When the drive of an indexing spindle slows down, the spindle must not run ahead, so a friction brake has to drag it all the time with 3.5 to 5.5 N m, at up to 10 rad/s and for a million quarter turns in grease. The brake, 300 a year, grips a steel drum 52 mm across and 10 mm wide, between a turning wheel and a fixed cover that stand 11 mm apart, and is kept from turning by a fixed 10 mm pin parallel to the axis, 54 mm to the right of it and 16 mm below. A coil spring 10 mm across, squeezed on an M5 screw from 18.5 to 15 mm, supplies about 275 N; beyond 37 mm from the axis there is room only toward the pin and straight down, where brake, spring and screw must stay within 53 mm.

The brake drags at every index, so it needs steady friction and slow wear rather than strength. I choose a split band of phosphor bronze, which runs well on greased steel. It is milled and bored to 52 mm, and slit last so that the bore is cut in a closed ring.

- **Ring:** the wall is 4 mm, thin enough for the spring to draw it onto the drum. At the ends, 275 N / (26 x 10 mm) gives about 1 MPa on the drum.
- **Width:** 10 mm equals the drum's width and leaves 1 mm of float between wheel and cover.
- **Slit:** the ears swing in about the axis as the ring, 28 mm in mean radius, closes, and their tips meet first, 42 mm out. So 4 mm lets the bore close by 4/π x 28/42 = 0.85 mm as it wears, but by then the spring is slack. It gives 275 N / 3.5 mm = 79 N/mm, and each 0.1 mm of wear on the bore's diameter closes the slit at the screw by 0.1π x 36.5/28 = 0.41 mm and takes 32 N, or 12%, off force and drag. The screw must be turned in to bring the spring back to 15 mm before the drag falls below 3.5 N m.
- **Ears:** they point straight down, where there is room. The screw passes 36.5 mm below the axis, clear of the ring, through a 5.5 mm hole in one ear and into a thread in the other.
- **Lug:** it holds only 5.5 N m / 56 mm = 98 N. Its 10.5 mm hole is loose on the pin, so the band centres itself on the drum.

CAD program (build123d, mm):

```python
"""Brake band."""

from math import hypot
from build123d import *

CLEAR = {5: 5.5, 6: 6.6}
GLAND = 1.3
GLAND_W = 2
RELIEF_W, RELIEF = 3, 2.4
STOP = (54, -16)
STOP_D = 10
DRUM_D = 52
DRUM_T = 10
BAND_WALL = 4
LUG_W = 17
EARS_W = 18
EARS_L = 42
SLIT = 4
BRAKE_DROP = 36.5
LUG_BORE = STOP_D + 0.5


def chamfered(rows):
    """A turned outline as (radius, z) points, with its chamfers."""
    points = []
    for k, (d, z, *size) in enumerate(rows):
        for d2, z2, *_ in (rows[k - 1], rows[(k + 1) % len(rows)]) if size else ():
            share = size[0] / hypot((d2 - d) / 2, z2 - z)
            points.append(((d + (d2 - d) * share) / 2, z + (z2 - z) * share))
        if not size:
            points.append((d / 2, z))
    return points


def turned(rows, reliefs=(), glands=()):
    with BuildPart() as piece:
        with BuildSketch(Plane.XZ):
            Polygon(*chamfered(rows), align=None)
            for grooves, across, width in (reliefs, RELIEF, RELIEF_W), (glands, 2 * GLAND, GLAND_W):
                for d, z in grooves:
                    with Locations((d / 2, z + width / 2)):
                        Rectangle(across, width, mode=Mode.SUBTRACT)
        revolve(axis=Axis.Z)
    return piece.part


def shaft(rows, reliefs=(), glands=()):
    return turned([(0, rows[0][1]), *rows, (0, rows[-1][1])], reliefs, glands)


def holes(plane, places, d, depth):
    """Holes into the part being built, down from the plane."""
    with Locations(*[plane.location * Pos(*place) for place in places]):
        add(shaft([(d, -depth), (d, 0)]), mode=Mode.SUBTRACT)


def band_outline():
    with BuildSketch() as outline:
        Circle(DRUM_D / 2 + BAND_WALL)
        SlotCenterPoint(Vector(STOP) / 2, STOP, LUG_W)
        Rectangle(EARS_W, EARS_L, align=(Align.CENTER, Align.MAX))
        fillet([v for v in outline.vertices() if hypot(v.X, v.Y) < BRAKE_DROP], 2)
    return outline.sketch


ear, screw = Plane.YZ.offset(EARS_W / 2), [(-BRAKE_DROP, DRUM_T / 2)]
with BuildPart() as band:
    with BuildSketch():
        add(band_outline())
        Circle(DRUM_D / 2, mode=Mode.SUBTRACT)
        Rectangle(SLIT, EARS_L, align=(Align.CENTER, Align.MAX), mode=Mode.SUBTRACT)
    extrude(amount=DRUM_T)
    holes(Plane.XY.offset(DRUM_T), [STOP], LUG_BORE, DRUM_T)
    holes(ear, screw, CLEAR[5], EARS_W / 2)
    holes(ear, screw, 5, EARS_W)

result = band.part
```
